- Job: pin a toy airplane's foam wing down onto its body, and make it impossible to fit the wing back to front.
- Datum: mid-chord, on the wing's upper face at the centreline.
- The wing is 3.2 mm thick and creased upward along the centreline, with an inside radius of 8 mm.
- The wing has two 3.2 mm holes on the centreline, 4.5 mm behind and 11.5 mm ahead of the datum.
- The wing lies in a recess across the body's back, with 0.2 mm of play at its leading edge and at its trailing edge.
- Blind holes in the foam body continue below them, 2.6 mm wide at the seat and 2.4 mm at the floor, about 10 mm below the wing's upper face. They lean 5.5° from square to the wing, their lower ends to the rear.
- Load: up to 0.7 N of lift, shared with tape under the wing.
- Yearly need: 100,000.

A bar in the crease spreads the hold-down force along the soft foam. It is 3.4 mm round, 27.4 mm long over its two end buttons, and sinks 0.3 mm into the wing.

The two pegs follow the holes, 4.5 mm behind and 11.5 mm ahead of the middle. On a reversed wing the holes would miss the pegs by 7 mm. Both miss the same way, so it is the recess's end walls that keep such a wing from being slid 7 mm forward until they meet.

Each peg is 3 mm thick and reaches 11 mm down from the bar's centre, so about 6 mm is in the body. It is tight in the 2.4 to 2.6 mm hole. A barb 3.8 mm across, 2.5 mm above the tip, bites into the foam against the lift. Below the barb the peg tapers to 1.4 mm to find its hole.

I mould it in high-impact polystyrene. Bar and pegs lie in one parting plane, so the mould needs no slides.

CAD program (CadQuery, mm):

```python
"""Wing retainer, drawn in its place on the airplane: x forward, z up along the pegs.

The brief's datum is at (-100.8, 0, 22.2), and the wing's chord rises 5.5 degrees toward the front.
"""

import cadquery as cq

PRESSED = 3.2  # the wing is hot-pressed from 1/8 inch sheet; its edges are rounded thinner
WING_X, WING_Z, WING_TILT = -100.5, 19, 5.5
BUTTON_PITCH, BUTTON_D, BAR_D = 23, 4.4, 3.4
PEG_D, PEG_LENGTH, PEG_X = 3, 11, (-4.5, BUTTON_PITCH / 2)  # off centre, so that the wing can't be pinned on backwards
BARB = 0.4
WING = cq.Location((WING_X, 0, WING_Z), (0, 1, 0), -WING_TILT)
BAR = WING * cq.Location((0, 0, PRESSED + 1.4))
BUTTONS = [cq.Vector((BAR * cq.Location((x, 0, 0))).toTuple()[0]) for x in (-BUTTON_PITCH / 2, BUTTON_PITCH / 2)]
PEGS = [cq.Vector((BAR * cq.Location((x, 0, 0))).toTuple()[0]) for x in PEG_X]

rear, front = BUTTONS
retainer = (
    cq.Workplane("XY")
    .pushPoints(BUTTONS)
    .cylinder(BAR_D + 0.4, BUTTON_D / 2)
    .edges("%CIRCLE")
    .fillet(1.2)
)
bar = cq.Workplane(cq.Plane(origin=rear, normal=front - rear)).circle(BAR_D / 2).extrude(BUTTON_PITCH)
retainer = retainer.union(bar)
for peg in PEGS:  # barbed pegs
    retainer = retainer.union(
        cq.Workplane("XZ", origin=peg)
        .polyline([(0, -PEG_LENGTH), (0.7, -PEG_LENGTH), (PEG_D / 2 + BARB, 2.5 - PEG_LENGTH), (PEG_D / 2, 2.6 - PEG_LENGTH),
                   (PEG_D / 2, 0), (0, 0)])
        .close()
        .revolve(360, (0, 0, 0), (0, 1, 0))
    )

result = retainer
```
